- Meets a soft end buffer when a slide under a boom overruns its travel. Two act together at each end.
- It stands on the slide's 40 mm steel plate; heights are from the plate's top, distances from the slide's centre.
- The buffer is 20 mm in diameter, its axis level and 14 mm high.
- The guide rail passes overhead at 26 mm.
- A guide block 70 mm wide ends at 126 mm. Its plastic end cap must never touch the stop, so contact is at 150 mm.
- The plate's underside is covered by a robot's foot, so nothing may project there.
- Worst push: 11,000 N from the drive, shared by two.
- Dusty hall; 240 a year.

Each piece takes 5,500 N, 14 mm above the plate, in the 24 mm between the guide block and the contact plane. A solid block is enough: S355 square bar of 20 mm, sawn to 60 mm, tapped and blackened.

- At 20 mm high it covers most of the buffer's face and passes 6 mm under the rail.
- At 20 mm thick it stands from 130 to 150 mm, clear of the end cap by 4 mm.
- Two M8 threads, 40 mm apart, go right through. Screws enter from below with their heads sunk in the plate, so the contact face stays plain.
- The push tips the block about its rear edge, 10 mm from the screws: 5,500 × 14 / 10 = 7.7 kN, or 3.9 kN for each screw. An M8 of class 12.9 holds that.

CAD program (FreeCAD, mm):

```python
"""Striker. The origin is the middle of its underside: on the plate's top, 140 mm from the slide's centre along the travel, which is x."""

import FreeCAD as App
import Part
from FreeCAD import Vector

STRIKER_W = 20
SCREW_SIZE = 8
SCREW_YS = (-20, 20)

# meets the buffer ahead of the guide block's end cap
striker = Part.makeBox(STRIKER_W, 60, STRIKER_W, Vector(-STRIKER_W / 2, -30, 0))

# The threads that the screws go into, right through the striker
for y in SCREW_YS:
    striker = striker.cut(Part.makeCylinder(SCREW_SIZE / 2, STRIKER_W, Vector(0, y, 0)))

result = striker
Part.show(result)
```
